The robot's floor track stands on two box beams, 490 mm apart between their inner faces, with outer corners of 16 mm radius. Near each end an upright bulkhead, 12 thick, joins them. Its lower edge stops 10 mm above the beams' undersides and is bare. I need a piece that stiffens this edge.

A loaded roller near the track's end twists a beam with up to 4.3 kN m. That puts about 24 kN of push or pull along the edge. Nothing may hang below the beams' undersides, because the bed is set down on them while it is built. The beams' capped ends lie 27 mm outside the bulkhead's outer face; don't go past them. The bed is welded, then painted, and works in dust and wash water. We need 400 a year.

The bare edge needs a flange, so that bulkhead and flange work together as a T. A flat strip does it: 490 long to fill the space between the beams, and 10 thick to fill the height down to their undersides.

I make it 50 deep. It ends flush with the capped beam ends, 27 outside the bulkhead, and reaches 11 past the bulkhead's inner face. That leaves a ledge on both sides for a fillet weld. If the strip took the whole 24 kN, its 500 mm² would see 48 MPa, which is little for S355.

It is cut from S355 plate, which welds well, and painted with the bed. There are no holes. It is welded to the bulkhead alone, as the beams' rounded corners curve away from its ends.

CAD program (build123d, mm):

```python
"""Bed lip. The origin lies midway along the beams and midway between them, level with their undersides; -Y points out past the near end, and Z up."""

import math
from build123d import *

CUT = Mode.SUBTRACT


def on_z(z, x=0, y=0, way=1):
    """A plane square to Z; its own axes are X and (for way = 1) Y."""
    return Plane((x, y, z), (1, 0, 0), (0, 0, way))


def oblong(u0, u1, v0, v1, r=0):
    return [(u0, v0, r), (u1, v0, r), (u1, v1, r), (u0, v1, r)]


def rounded(before, corner, after):
    """A corner (u, v), or the start, middle and end of the arc at a corner (u, v, radius)."""
    at = Vector(*corner[:2])
    if len(corner) < 3 or not corner[2]:
        return [at]
    a, b = (Vector(*before[:2]) - at).normalized(), (Vector(*after[:2]) - at).normalized()
    half, r = math.radians(a.get_angle(b)) / 2, corner[2]
    return [at + a * (r / math.tan(half)), at + (a + b).normalized() * (r / math.sin(half) - r), at + b * (r / math.tan(half))]


def outline(shape, plane=Plane.XY):
    """A sketch on the plane: a diameter, or a list of corners."""
    if isinstance(shape, (int, float)):
        return Face(Wire.make_circle(shape / 2, plane))
    corners = [rounded(shape[k - 1], p, shape[(k + 1) % len(shape)]) for k, p in enumerate(shape)]
    edges = []
    for corner, following in zip(corners, corners[1:] + corners[:1]):
        if len(corner) > 1:
            edges.append(Edge.make_three_point_arc(*corner))
        if (following[0] - corner[-1]).length > 1e-6:
            edges.append(Edge.make_line(corner[-1], following[0]))
    return plane * Face(Wire(edges))


def prism(shape, plane, height, mode=Mode.ADD):
    extrude(outline(shape, plane), height, dir=plane.z_dir, mode=mode)


def turned(profile, plane=Plane.XY, mode=Mode.ADD):
    """Revolves corners (radius, height) about the plane's normal."""
    revolve(outline(profile, Plane(plane.origin, plane.x_dir, -plane.y_dir)), Axis(plane.origin, plane.z_dir), mode=mode)


def drill(table):
    for holes in table:
        r, core = holes.d / 2, holes.drill_d / 2
        run_out = [(core, -holes.depth), (core, -holes.drill_depth)] if holes.kind == "tapped" else []
        with BuildPart(mode=Mode.PRIVATE) as hole:
            turned([(0, 0), (r, 0), (r, -holes.depth), *run_out, (0, -holes.drill_depth - 0.6 * core * holes.blind)])
        add([holes.plane.location * Pos(*p) * hole.part for p in holes.points], mode=CUT)


def mill(table):
    for seat in table:
        extrude([outline(seat.shape, Plane(seat.plane.location * Pos(*p))) for p in seat.points], seat.height, dir=seat.plane.z_dir, mode=CUT)


def plate(shape, thickness, holes=(), windows=(), seats=()):
    """A flat piece on z = 0. windows: outlines, or (diameter, x, y)."""
    with BuildPart() as flat:
        prism(shape, Plane.XY, thickness)
        for window in windows:
            prism(*((window[0], on_z(0, *window[1:])) if isinstance(window, tuple) else (window, Plane.XY)), thickness, CUT)
        mill(seats)
        drill(holes)
    return flat.part


BEAM_X = 305
BEAM_END = 1875
TRACK_BEAM = (120, 200, 8, 2 * BEAM_END)

half = BEAM_X - TRACK_BEAM[0] / 2

result = plate(oblong(-half, half, -BEAM_END - 8, 42 - BEAM_END), 10)
```
